On a robot's suction tool, a head rides on the end of a spring-loaded stem. It joins a suction cup to its vacuum hose. Zero is the stem's end face; distances run toward the cup.

- The stem is 10 mm in diameter, with an M6 x 1 hole, threaded 10 mm deep.
- A coil spring round the stem, 16 mm outside, pushes on the head at 3.3 mm with 5 to 14 N.
- The cup's nipple has a G1/8 thread and needs 7.5 mm of it, on the axis, facing away from the stem.
- A push-in elbow with a tapered R1/8 thread enters from the side, square to the axis at 9.3 mm. It must not run into the nipple.
- Vacuum of 0.6 bar flows between them; a passage of at least 4 mm is wanted.
- A part of 1 kg may pull sideways with 10 N, 75 mm from zero.
- Fitters need to hold the head with a spanner.
- Yearly need: 1,000.

Vacuum turns a corner here, so two ports meet in one block. I turn it from 6061 bar and mill it to 17 mm square, which gives the elbow a flat face and the spanner a grip. Aluminium keeps the moving mass low.

The cup port's face lies at 23.8 mm. Its tap drill ends at 14.8 mm, and the side port's thread reaches up to 14.2 mm, so 0.6 mm of metal separates them. A 5 mm passage joins them. The side thread is 6.5 mm deep, enough for the tapered elbow to jam before its end.

The underside at 3.3 mm carries the spring on a face 17 mm wide. Below it a 10 mm neck continues the stem's diameter and seats on its end.

The M6 stud is 8 mm long and part of the head. If its 4.6 mm root took the side load alone, stress would be 750/9.6 = 78 MPa. That root is the weakest section. A 16 mm round boss carries the cup port.

The model, in FreeCAD:

```python
"""Holder head. The stem's end face, the brief's zero, lies at z = 64.7; z runs toward the cup."""

import FreeCAD as App
import Part
from FreeCAD import Vector

PORT_D = 9.73
PORT_DRILL = 8.8
PORT_DEPTH = 7.5  # ISO 16030
EDGE = 0.3  # broken edges and the mouths of holes
LEAD = 0.5  # lead-in chamfers
CH_STEM_D = 10
CH_STEM_TOP = 64.7
CH_HEAD_Z, CH_BOSS_Z, CH_HEAD_TOP = 68, 82.5, 88.5
CH_SQUARE, CH_CORNER_D, CH_BOSS_D, CH_UNDER_D, CH_CORNER_Z = 17, 23, 16, 17.5, (69.3, 79)
CH_SIDE_Z = 74
CH_STUD_D = 6
CH_STUD_L = 8
CH_PORT_HOLE, CH_SIDE_HOLE, CH_SIDE_DEPTH, CH_WAY_D = 9, 9.5, 6.5, 5


def half_section(outside):
    """The outline runs upward; the piece is solid."""
    outline = outside + [(0, outside[-1][1]), (0, outside[0][1])]
    points = [Vector(d / 2, 0, z) for d, z in outline]
    return Part.Face(Part.makePolygon(points + points[:1]))


def tapped(d, drill, z, way, depth, hole):
    """A tapped hole from its countersunk mouth at z, going up (1) or down (-1), to the end of the tap drill."""
    steps = [(d + 2 * EDGE, 0), (d, EDGE), (d, depth), (drill, depth), (drill, hole)]
    return [(across, z + way * along) for across, along in steps]


def stud_outline(d, pitch, z, way, length, relief=None):
    """A threaded stud from its shoulder at z: relief, thread and chamfer."""
    core, relief = d - 1.4 * pitch, relief or 1.5 * pitch
    steps = [(core, 0), (core, relief), (d, relief), (d, length - 0.7 * pitch), (core, length)]
    return [(across, z + way * along) for across, along in steps]


CH_HEAD_OUT = [*stud_outline(CH_STUD_D, 1, CH_STEM_TOP, -1, CH_STUD_L)[::-1], (CH_STEM_D, CH_STEM_TOP), (CH_STEM_D, CH_HEAD_Z), (CH_UNDER_D, CH_HEAD_Z), (CH_CORNER_D, CH_CORNER_Z[0]), (CH_CORNER_D, CH_CORNER_Z[1]),
               (CH_BOSS_D, CH_BOSS_Z), (CH_BOSS_D, CH_HEAD_TOP - LEAD), (CH_BOSS_D - 2 * LEAD, CH_HEAD_TOP)]
CH_CUP_PORT = [*tapped(PORT_D, PORT_DRILL, CH_HEAD_TOP, -1, PORT_DEPTH, CH_PORT_HOLE), (CH_WAY_D, CH_HEAD_TOP - CH_PORT_HOLE), (CH_WAY_D, CH_SIDE_Z)]

side_port = tapped(PORT_D, PORT_DRILL, -CH_SQUARE / 2, 1, CH_SIDE_DEPTH, CH_SIDE_HOLE)
origin, axis = Vector(0, 0, 0), Vector(0, 0, 1)

head = half_section(CH_HEAD_OUT).revolve(origin, axis, 360)
head = head.common(Part.makeBox(CH_SQUARE, CH_SQUARE, CH_HEAD_TOP, Vector(-CH_SQUARE / 2, -CH_SQUARE / 2, 0)))
head = head.cut(half_section(CH_CUP_PORT[::-1]).revolve(origin, axis, 360))  # G1/8 for the cup's nipple
side = half_section(side_port).revolve(origin, axis, 360)
side.Placement = App.Placement(Vector(0, 0, CH_SIDE_Z), App.Rotation(Vector(0, 1, 0), 90))
head = head.cut(side)

result = head.removeSplitter()
Part.show(result)
```
